A flying toy is switched on from its back, but the switch sits deep inside, on the circuit board. This part carries the push of a finger down to it.

All heights are above the floor, in mm, on the switch's axis.
- The switch's plunger is 2.2 across, with its top at 25.1. It needs 4 N and moves 0.15.
- The outer surface of the back lies at 42.8 on the axis. It is rounded, and 3.3 to the left or right it lies 0.3 lower. A round hole of 7.8 leads in, through a rigid cover whose underside is at 41.
- Below the cover is a round space of 10.1 across, down to 39. From there a passage of 3.6 leads to the inside.
- The part is dropped in from above before the cover goes on, and must not fall out afterwards.
- It must not press the switch by itself, whatever the tolerances.
- Nothing may stand proud of the back.
- 100,000 a year.

The finger and the switch are 17 mm apart, so the button is a cap on a long stem. Injection-moulded ABS is stiff enough for that and gives a clean face.

The cap is 7.4 mm across, with 0.2 mm round it in the hole, and its top lies 0.7 mm below the back on the axis. A 9 mm flange below the cover keeps it in. The flange stops 0.4 mm short of the cover's underside: the button rests on the plunger, and this play takes up the tolerances. Below the flange, 0.6 mm remains to the floor of the space, enough for the switch's 0.15 mm.

The cap is sunk so that it doesn't stand proud. The back is rounded, so a flat top level with it on the axis would be 0.3 mm above it at the sides, and when the toy is turned over the button slides out by its play, 0.4 mm more. The top (BUTTON_Z) therefore lies 0.3 + 0.4 = 0.7 mm down, at 42.1. A soft fingertip still reaches it there.

The stem is a cross of two ribs, 2.6 mm wide and about 1 mm thick at the foot. A solid round of that width would sink in as it cools. The ribs still grow to 1.3 mm where they meet the cap's 1 mm top, so its face will sink a little over the cross; the mould needs a matt grain there to hide it. At 4 N the cross sees 4 / 4.1 = 1 MPa. The ribs widen upward by 0.55° so that they leave the mould, and still pass the 3.6 mm hole. The power sign is sunk 0.15 mm into the cap.

CAD program (CadQuery, mm):

```python
"""Power button."""

import math
import cadquery as cq

WALL = 1  # ABS
BUTTON_D = 7.4
BUTTON_Z = 42.1  # sunk, so that the flat top doesn't stand proud of the rounded back when the button slides out by its play
BUTTON_SEAT_Z = 41
BUTTON_PLAY = 0.4
STEM_W = 2.6
BOARD_T, BOARD_Z = 0.8, 21.8
BOARD_TOP = BOARD_Z + BOARD_T
SWITCH_H = 2.5


r, foot, flange = BUTTON_D / 2, BOARD_TOP + SWITCH_H, BUTTON_SEAT_Z - BUTTON_PLAY
button = (
    cq.Workplane("XZ")
    .polyline([(0, BUTTON_Z - WALL), (r - WALL - 0.05, BUTTON_Z - WALL), (r - WALL, flange - WALL), (r + 0.8, flange - WALL),
               (r + 0.8, flange), (r, flange), (r - 0.05, BUTTON_Z - 0.3), (r - 0.4, BUTTON_Z), (0, BUTTON_Z)])
    .close()
    .revolve(360, (0, 0), (0, 1))
)

stem_h = BUTTON_Z - WALL - foot
spread = 2 * stem_h * math.tan(math.radians(0.55))  # the rib widens toward the top
rib = (
    cq.Workplane("XY", origin=(0, 0, foot))
    .rect(STEM_W, 0.96)
    .workplane(offset=stem_h)
    .rect(STEM_W + spread, 0.96 + spread)
    .loft()
)
button = button.union(rib).union(rib.rotate((0, 0, 0), (0, 0, 1), 90))  # the stem

ring = cq.Workplane("XZ").moveTo(r - 1.2, BUTTON_Z + 0.15).circle(0.3).revolve(360, (0, 0), (0, 1))
bar = cq.Workplane("XZ", origin=(0, 0.3, BUTTON_Z + 0.15)).circle(0.6 / 2).extrude(r - 1.8 + 0.3)

result = button.cut(ring).cut(bar)
```
